At the very end of a cargo aircraft's fuselage, a flat frame face is left open, and a cap has to close it and round off the tail. The opening's outline, flush with the painted skins, is about 570 mm wide and 118 high, with a crowned top, its widest line about 29 below the crown and a rounded belly; the sides draw in towards the tail, and the frame behind the joint is a ring with an oval hole about 465 x 78. The ring's outer edge lies 0.75 mm inside the skins' outside, and its two corners at the widest line are cut off about 13 mm deep to clear a lap in the skins. The cap sees rain, air pressure below 3 kPa and the odd knock from ground crew, and 25 are needed a year.

Nothing loads this cap except air and careless hands, so shape and tooling cost decide. It curves in both directions and draws in sharply, which in sheet metal would take a deep tool for 25 pieces a year. I print it in PA12 powder and paint it.

It is 61 mm deep. The first 16 mm carry on the fuselage's lines, and the last 45 mm round off. The rounding takes away most of the height but keeps about 80 % of the width, so the tail ends in a soft horizontal edge.

The inside is hollow and open towards the frame. Its wall is thinnest just behind the rim, with 1.8 mm in the middle of the top and about 1.4 mm towards the sides; the belly has about 5 mm. Some 8 mm of solid material is left at the tip, where knocks land. The rim sits square on the frame's face with a 0.15 mm glue line, so no screws show. The bare wall would be too narrow a seat: along the top only 0.6 to 1 mm of its width would meet the frame, and at each side corner about 40 mm of its length would meet none. So the rim has an inward lip 3 mm thick. Its oval opening, about 500 x 98 mm, lies 10 mm in from the outside at the middle of the top and the belly, and over 40 mm in at those two corners. That leaves the glue a seat at least 9 mm wide all round.

CAD program (CadQuery, mm):

```python
"""Tail cap, drawn at its place in the aircraft: x to port, y aft from the nose, z up from the ground. The frame's face is at y = 6939."""

import math
import cadquery as cq

SKIN = 0.6
PRINT_WALL = 2.0
RIM_LIP = (3, 10, 35)  # thickness; how far its oval opening lies in from crown and keel, and from the widest line
BOND = 0.15  # glue line
SEAM = 0.5  # between two fixed panels
LENGTH = 7000
FUSELAGE = [(0, 8, 806, 812, 796, 0.0), (260, 192, 859, 950, 672, 0.2), (560, 334, 921, 1082, 592, 0.45), (900, 472, 1007, 1206, 540, 0.75),
            (1280, 595, 1107, 1314, 498, 0.93), (1680, 677, 1204, 1380, 470, 1), (2100, 727, 1277, 1411, 453, 1), (2600, 760, 1311, 1427, 439, 1),
            (3300, 779, 1309, 1442, 405, 1), (4100, 785, 1297, 1446, 375, 1), (4900, 762, 1292, 1416, 370, 1), (5450, 728, 1290, 1398, 396, 1),
            (5950, 672, 1288, 1384, 560, 1), (6540, 540, 1284, 1352, 895, 1), (7000, 240, 1281, 1304, 1240, 0.9)]
BILGE = [(1, 0), (0.945, 0.30), (0.865, 0.66), (0.97, 1.0), (0.70, 1), (0.32, 1), (0, 1)]  # control points from chine to keel, in widths and depths
BOW = [(1, 0), (0.88, 0.20), (0.73, 0.39), (0.56, 0.57), (0.38, 0.74), (0.19, 0.88), (0, 1)]  # a vee, which gives the stem its line
WING_FRAME_T = 2
FRAME_Y = dict(nose=380, canard=773, steering=1085, bay=1440, cargo=2815, mid=3570, wing=4300, spar=4990 - WING_FRAME_T, ramp=5390, tail=6564, end=6931)
END_FRAME_T = 8


def steps(first, last, count):
    return [first + (last - first) * k / count for k in range(count + 1)]


def faired(rows):
    """A fair curve (a natural cubic spline) through rows, whose first column is its argument."""
    knots, n = [row[0] for row in rows], len(rows)
    h = [b - a for a, b in zip(knots, knots[1:])]
    columns = []
    for v in list(zip(*rows))[1:]:
        c, bend = [0.0] * n, [0.0] * n
        for i in range(1, n - 1):
            pivot = 2 * (h[i - 1] + h[i]) - h[i - 1] * c[i - 1]
            c[i] = h[i] / pivot
            bend[i] = (6 * ((v[i + 1] - v[i]) / h[i] - (v[i] - v[i - 1]) / h[i - 1]) - h[i - 1] * bend[i - 1]) / pivot
        for i in range(n - 2, 0, -1):
            bend[i] -= c[i] * bend[i + 1]
        columns.append((v, bend))

    def at(x):
        i = min(max(sum(knot <= x for knot in knots) - 1, 0), n - 2)
        b = (x - knots[i]) / h[i]
        a = 1 - b
        return [a * v[i] + b * v[i + 1] + ((a**3 - a) * m[i] + (b**3 - b) * m[i + 1]) * h[i] ** 2 / 6 for v, m in columns]

    return at


def curve(points):
    return cq.Edge.makeSpline([cq.Vector(*p) for p in points], parameters=[float(k) for k in range(len(points))])


fuselage_lines = faired(FUSELAGE)


def deck(u, y):
    """The crowned top, from the starboard chine (u = -1) to the port chine (u = 1), where it rolls over."""
    half, chine, crown, _, _ = fuselage_lines(y)
    x, rise = math.sin(u * math.pi / 2), math.cos(u * math.pi / 2)
    return cq.Vector(half * x, y, crown - (crown - chine - SEAM / 2) * (1 - (rise**2 + rise) / 2))


def hull(u, y):
    """The port side, from the chine (u = 0) round the bilge to the keel (u = 1)."""
    half, chine, _, keel, full = fuselage_lines(y)
    weights = [math.comb(6, k) * u**k * (1 - u) ** (6 - k) for k in range(7)]
    x, drop = (sum(w * (full * p[i] + (1 - full) * q[i]) for w, p, q in zip(weights, BILGE, BOW)) for i in (0, 1))
    stem = SEAM / 2 + SKIN * (1 - full) * 0.7
    return cq.Vector(stem + (half - stem) * x, y, keel + (chine - SEAM - keel) * (1 - drop))


TAIL_JOINT = FRAME_Y["end"] + END_FRAME_T


def fuselage_section(y, shrink_x, shrink_z):
    """The whole outline at y, drawn in toward the middle of the chines."""
    middle = fuselage_lines(y)[1]
    top = [deck(u, y) for u in steps(-1, 1, 16)]
    side = [hull(u, y) for u in steps(0, 1, 10)[1:-1]]
    bottom = [top[-1], *side, cq.Vector(0, y, hull(1, y).z), *[cq.Vector(-p.x, y, p.z) for p in side[::-1]], top[0]]
    return cq.Wire.assembleEdges([curve([(p.x * shrink_x, y, middle + (p.z - middle) * shrink_z) for p in run]) for run in (top, bottom)])


def end_cap(joint, tip, rounding, blunt):
    """The closed end of the fuselage. blunt: the share of its width that the rounding leaves."""
    way = 1 if joint > tip else -1

    lip, inset, side_inset = RIM_LIP
    width, _, top, bottom, _ = fuselage_lines(joint)

    def sections(start, wall, short=0):
        for k in range(1, 13):
            reach = (abs(joint - tip) - start - short) * (k / 12) ** 2
            y, full = tip + way * (start + reach), math.sqrt(1 - max(1 - reach / rounding, 0) ** 2)
            half, _, crown, keel, _ = fuselage_lines(y)
            yield fuselage_section(y, (blunt + (1 - blunt) * full) * (1 - 2.4 * wall / half), full * (1 - 3.6 * wall / (crown - keel)))

    opening = (
        cq.Workplane("XZ", origin=(0, joint + lip + 1, (top + bottom) / 2))
        .ellipse(width - side_inset, (top - bottom) / 2 - inset)
        .extrude(2 * (lip + 1))
    )
    hollow = cq.Solid.makeLoft(list(sections(4 * PRINT_WALL, PRINT_WALL, lip)))  # it stops short of the joint, which leaves the lip to be glued
    return (
        cq.Workplane(obj=cq.Solid.makeLoft(list(sections(0, 0))))
        .cut(opening, clean=False)
        .cut(cq.Workplane(obj=hollow), clean=False)
    )


result = end_cap(TAIL_JOINT + BOND, LENGTH, 45, 0.8)
```
